Gear lever and brake pedal of a racing motorcycle each end in a bare metal peg, which needs a soft, non-slip cover for the boot. The peg is 10 mm across; measured from the lever's face, the cover has 40.5 mm before a 14 mm flange that is part of the peg, and it can be slid on from the lever's end before assembly. It must not spin under a toe pushing with up to 400 N, and it meets rain, sun and drips of brake fluid; make 600 a year.

EPDM resists sun, rain and brake fluid, which narrows the choice quickly. It does swell in chain oil, so the sleeve is a wearing part. Compression moulding in two halves round a core pin suits 600 a year with a simple tool.

The bore is 9.6 mm on a 10 mm peg, and that 0.4 mm of stretch grips without glue. The length is 40.5 mm, so lever and flange hold it endways.

The outside is a barrel, 20 mm across in the middle and 16.5 mm at the ends, so a boot can roll over it without meeting an edge. Eight round grooves, 0.7 mm in radius, leave nine ribs for grip in the wet. The rubber is about 5 mm thick in the middle and 3.5 mm at the ends, before the grooves.

The model, in CadQuery:

```python
"""Toe sleeve."""

import cadquery as cq

TOE_L = 43.5
TOE_D = 10
TOE_FLANGE_T = 3
SLEEVE_L, SLEEVE_END_D, SLEEVE_MID_D = TOE_L - TOE_FLANGE_T, 16.5, 20
SLEEVE_RIBS, SLEEVE_GROOVE_R, SLEEVE_GRIP = 9, 0.7, 0.4


def sleeve_barrel():
    crown = cq.Edge.makeThreePointArc(
        cq.Vector(SLEEVE_END_D / 2, 0),
        cq.Vector(SLEEVE_MID_D / 2, SLEEVE_L / 2),
        cq.Vector(SLEEVE_END_D / 2, SLEEVE_L),
    )
    section = (
        cq.Sketch()
        .edge(crown)
        .segment((SLEEVE_END_D / 2, SLEEVE_L), (0, SLEEVE_L))
        .segment((0, SLEEVE_L), (0, 0))
        .segment((0, 0), (SLEEVE_END_D / 2, 0))
        .assemble()
        .vertices(">X")
        .fillet(1.2)
        .reset()
        .push([crown.positionAt(k / SLEEVE_RIBS) for k in range(1, SLEEVE_RIBS)])
        .circle(SLEEVE_GROOVE_R, mode="s")
        .reset()
    )
    return cq.Workplane("XZ").placeSketch(section).revolve(360, (0, 0, 0), (0, 1, 0))


sleeve = sleeve_barrel().faces(">Z").workplane().hole(TOE_D - SLEEVE_GRIP)

result = sleeve
```
